Ten of these wheels carry a tracked mine robot on the inside of its rubber tracks.

Across the wheel, measure from the suspension arm's outer face; the track's middle is at 60. The axle stands 67 above the track's inner face. The track is 150 wide. Two rows of guide horns, each 12 wide and 20 high, run 20 either side of its middle, and between them is a line of drive holes 19 wide.

Two knurled steel bearing cups press in from the ends: barrels 50.1 across and 13 long, flanges 62 across and 3 thick. The flanges' inner faces come to rest at 12 and 106. A tube 25 across joins the bearings inside.

These wheels stand 165 apart; ahead of the first, a 92 mm wheel stands 115 away. Load is about 430 N, with knocks of 6 kN. The material must be flame-retardant and antistatic, and will stand in water. A hundred a year.

Rubber track and wet grit suit a plastic wheel, which doesn't rust. It is UHMW polyethylene, in a flame-retardant, antistatic grade, turned from pressed rod; a hundred a year don't call for a mould.

The axle's height makes the treads 134 across, which leaves 31 between them and 2 to the small wheel in front. The wheel is 114 wide, centred on the track, with a tread 28 wide at each side. Between them run two grooves 18 wide and 22 deep, which clear the horns by 3 at each side and 2 at the tip.

The disc between the grooves is only 120 across. It stays 7 off the track, so it doesn't beat on the edges of the drive holes, but still guides the horns.

Each end has a 49.5 bore for the cup's knurl and a 62.5 recess round its flange. The recess floor lies 0.5 behind the flange, because polyethylene swells with heat and would otherwise push the cup out. Between the cups a 36 bore clears the tube.

The wheel has to stand years of water, and this polyethylene takes up next to none. Soaked through, PA6 grows by about 2%: 1.9 on the 93 between the flanges, where the two gaps give only 1.0, and 1 on 50 bores, where the knurl would grip by 0.1.

Polyethylene is softer, so the bores are 49.5 and the knurl grips by 0.6. Warmed by 40 degrees it grows by about 0.8%: 0.7 on the 93, within the 1.0, and 0.4 on the bores, which leaves 0.2 of grip. A knock of 6 kN presses it on the two barrels with about 5 MPa, and it yields near 20.

The model, in CadQuery:

```python
"""Road wheel."""

import cadquery as cq

TRACK_X = 340
HORN_H = 20
HORN_X, HORN_W = 20, 12
WHEEL_D = 134
WHEEL_W = 114
FRAME_X, FRAME_T = 250, 10  # inner face and thickness of the side frames
ARM_T = 15
PIVOT_COLLAR_T = 2.4
BUSH_T = 2.5
END_PLAY = 0.1
ARM_X = FRAME_X + FRAME_T + PIVOT_COLLAR_T + END_PLAY + BUSH_T
AXLE_SEATS = (10, 96)  # where the two bearings begin, from the arm's outer face
WHEEL_BEARING = (20, 42, 12, 27)  # 6004: bore, outside, width, inner ring
SEAT_BORE, HUB_SEAT, HUB_FLANGE, HUB_WEB = 36, 49.5, 62, 3  # the steel hubs: the bore between the bearings, the wheel's bore for the 50.1 knurl, the flange, and the thickness of flange and shoulder
SWELL_ROOM = 0.5  # under each cup's flange, for the polyethylene to swell into when warm: the cups are pressed in until their bearings meet the spacer


def half_section(*points):
    """The half section of a turned piece on XZ, from (diameter, z) or (diameter, z, chamfer) round its outline."""
    corners, flat = [], [cq.Vector(p[0] / 2, p[1]) for p in points]
    for k, (p, here) in enumerate(zip(points, flat)):
        beside = (flat[k - 1], flat[(k + 1) % len(flat)])
        corners += [here + (other - here).normalized() * p[2] for other in beside] if len(p) > 2 else [here]
    return cq.Workplane("XZ").polyline([(c.x, c.y) for c in corners]).close()


AXLE_SHOULDER = AXLE_SEATS[1] + WHEEL_BEARING[2]
d = WHEEL_D
middle_d = 120

centre, root = TRACK_X - ARM_X - ARM_T, d - 2 * HORN_H - 4
z0, z1 = centre - WHEEL_W / 2, centre + WHEEL_W / 2
near, far = HORN_X - HORN_W / 2 - 3, HORN_X + HORN_W / 2 + 3
recess, flange, floor = HUB_FLANGE + 0.5, HUB_WEB - 1 + SWELL_ROOM, WHEEL_BEARING[2] + HUB_WEB + 0.3 + SWELL_ROOM
low, high = AXLE_SEATS[0], AXLE_SHOULDER
wheel = half_section((recess, z0, 1), (d, z0, 3), (d, centre - far), (root, centre - far), (root, centre - near), (middle_d, centre - near), (middle_d, centre + near),
                     (root, centre + near), (root, centre + far), (d, centre + far), (d, z1, 3), (recess, z1, 1),
                     (recess, high - flange), (HUB_SEAT, high - flange, 0.8), (HUB_SEAT, high - floor), (SEAT_BORE, high - floor),
                     (SEAT_BORE, low + floor), (HUB_SEAT, low + floor), (HUB_SEAT, low + flange, 0.8), (recess, low + flange)).revolve(360, (0, 0, 0), (0, 1, 0))

result = wheel
```
